- The fixed foot of a robot arm: it holds the first joint and lets the supply cable in.
- Datum: centre of the underside, Z up.
- Below: a plate with M8 threads on a 132 mm circle at 45°, 135°, 225° and 315°, and two 8 mm pins, 8 mm high, on that circle at 0° and 180°.
- Above, seam at Z 91.5: a joint Ø115 outside. Its flange has 16 radial teeth between Ø80 and Ø91, 1.1 mm high, flanks at 30° to the seam; the one at 0° is 3 mm wider. A Ø3 pin at radius 40, 0°, reaches 5.2 mm below the seam.
- A split clamp ring bears with 30° flanks on a Ø91 lip, 3 mm thick at its rim. The ring's bore is Ø87 and it reaches 6 mm below the seam.
- An M16 cable gland at 90°, axis at Z 13.
- Load at the seam: about 270 Nm bending.
- 6,000 a year.

Bar for this piece, Ø150 x 92, weighs 4.4 kg, and more than half would become chips. At 6,000 a year a forged cup of 6061-T6 pays. Its cavity, Ø96 at the foot, has 3° of draft. The outside is turned: a Ø149 foot, then a cone up to the joint's Ø115.

The foot's screws stand under that cone, so four V-shaped pockets open outward above them. Their floors are at Z 26 and their roots have an 8.5 mm radius, which lets a 13 mm head and its key down from above.

At the top, hollows 1.5 mm deep take the 1.1 mm teeth, so the flanks bear and the tips don't. The neck behind the lip, Ø86 over Ø80, is the weakest ring: 270 Nm / 15.7 cm³ = 17 MPa nominal. The pin's keyway thins it to 1 mm at one spot.

One locating pin gets a round hole. The other gets an 8 x 10 slot along the line between them, which forgives their spacing.

The model, in CadQuery:

```python
"""Base."""

import math
import cadquery as cq

SHOULDER_HEIGHT = 162.5
MOUTH_EDGE = 0.5
BARREL_R = 57.5  # barrel
OUT = 71  # to the output seam
BAND = 13  # width of the flat ring
FLANK = 30
HOLLOW = 1.5
RECESS = 0.8
INDEX = 3
INDEX_PIN, INDEX_SUNK, INDEX_WAY = (3, 10), 4, 4  # off its keyway the pin holds the flanges too far apart for the clamp
LIP_T, LIP_H, NECK_WALL, ROOT_R = 3, 2.5, 3, 1
WEDGE_END = LIP_T + LIP_H * math.tan(math.radians(FLANK))
TEETH = 16
LIP = BARREL_R - 12
NECK = LIP - LIP_H
BORE = NECK - NECK_WALL
HALF_BAND = BAND / 2
FOOT_D, FOOT_H, FOOT_BOLTS, FOOT_HOLE, FOOT_DOWEL = 149, 19, 132, 8.5, (8, 16)
FOOT_SLOT, FOOT_SEAT = 10, FOOT_DOWEL[1] / 2 + 2  # one dowel stands in a hole and the other in a slot: its length, the depth of both
BASE_H = SHOULDER_HEIGHT - OUT
POCKET_Z, POCKET_R, POCKET_AT, POCKET_ANGLE = 26, 8.5, 67, 120
BASE_ROOM, FORGE_DRAFT, GLAND_Z, GLAND_FACE = (48, 74), 3, 13, 72
INDEX_DEPTH = INDEX_PIN[1] - INDEX_SUNK - RECESS + 0.5


def tan(degrees):
    return math.tan(math.radians(degrees))


def base_section():
    """The half section of the round body."""
    room, roof = BASE_ROOM
    band_z = BASE_H - HALF_BAND
    room_top = room - roof * tan(FORGE_DRAFT)
    points = [
        (room, 0),
        (FOOT_D / 2 - 0.5, 0),
        (FOOT_D / 2, 0.5),
        (FOOT_D / 2, FOOT_H),
        (BARREL_R, band_z - 3),
        (BARREL_R, band_z - MOUTH_EDGE),
        (BARREL_R - MOUTH_EDGE, band_z),
        (NECK, band_z),
        (NECK, BASE_H - WEDGE_END),
        (LIP, BASE_H - LIP_T),
        (LIP, BASE_H),
        (BORE, BASE_H),
        (BORE, roof),
        (room_top, roof),
        (room, 0),
    ]

    def near(x, y):
        return cq.selectors.NearestToPointSelector((x, y, 0))

    return (
        cq.Sketch()
        .polygon(points)
        .vertices(near(FOOT_D / 2, FOOT_H) + near(BARREL_R, band_z - 3))
        .fillet(10)
        .reset()
        .vertices(near(NECK, band_z) + near(NECK, BASE_H - WEDGE_END))
        .fillet(ROOT_R)
        .reset()
        .vertices(near(room_top, roof))
        .fillet(3)
        .reset()
    )


def vee(flat):
    """A radial V prism that points to -Z from the seam."""
    half = (HOLLOW + 1) / tan(FLANK)
    tip = [(-flat, -HOLLOW), (flat, -HOLLOW)] if flat else [(0, -HOLLOW)]
    return (
        cq.Workplane("YZ", origin=(0, 0, BASE_H))
        .polyline([*tip, (flat + half, 1), (-flat - half, 1)])
        .close()
        .extrude(LIP + 1)
    )


def pocket_outline():
    """A bolt pocket on +X, seen from above: an open V with a round root."""
    apex, reach = POCKET_AT - POCKET_R / math.sin(math.radians(POCKET_ANGLE / 2)), 22
    side = reach * tan(POCKET_ANGLE / 2)
    return (
        cq.Sketch()
        .polygon([(apex + reach, side), (apex, 0), (apex + reach, -side), (apex + reach, side)])
        .vertices("<X")
        .fillet(POCKET_R)
        .reset()
    )


def make_base():
    base = cq.Workplane("XZ").placeSketch(base_section()).revolve(360, (0, 0, 0), (0, 1, 0))

    # The hollows for the teeth, and the keyway for the index pin; the first hollow is wider and clocks the pair.
    for k in range(TEETH):
        tooth = vee(INDEX / 2 if k == 0 else 0)
        base = base.cut(tooth.rotate((0, 0, 0), (0, 0, 1), k * 360 / TEETH))
    base = base.cut(
        cq.Workplane("XY", origin=(BORE, 0, BASE_H)).circle(INDEX_WAY / 2).extrude(-INDEX_DEPTH)
    )

    # Bolt pockets and holes
    pocket = cq.Workplane("XY", origin=(0, 0, POCKET_Z)).placeSketch(pocket_outline()).extrude(BASE_H)
    for a in (45, 135, 225, 315):
        base = base.cut(pocket.rotate((0, 0, 0), (0, 0, 1), a))
    base = base.cut(
        cq.Workplane("XY")
        .polarArray(FOOT_BOLTS / 2, 45, 360, 4)
        .circle(FOOT_HOLE / 2)
        .extrude(POCKET_Z)
    )

    # Dowel hole with its drill point, and dowel slot
    dowel_r = FOOT_DOWEL[0] / 2
    base = base.cut(
        cq.Workplane("XZ", origin=(FOOT_BOLTS / 2, 0, 0))
        .polyline([(0, 0), (dowel_r, 0), (dowel_r, FOOT_SEAT), (0, FOOT_SEAT + dowel_r / tan(59))])
        .close()
        .revolve(360, (0, 0, 0), (0, 1, 0))
    )
    base = base.cut(
        cq.Workplane("XY", origin=(-FOOT_BOLTS / 2, 0, 0))
        .slot2D(FOOT_SLOT, FOOT_DOWEL[0])
        .extrude(FOOT_SEAT)
    )

    # Cable gland: spot face and hole
    gland = cq.Workplane("XZ", origin=(0, GLAND_FACE, GLAND_Z))
    base = base.cut(gland.circle(23 / 2).extrude(-5))
    return base.cut(gland.circle(16 / 2).extrude(GLAND_FACE - BASE_ROOM[0] + 3))


result = make_base()
```
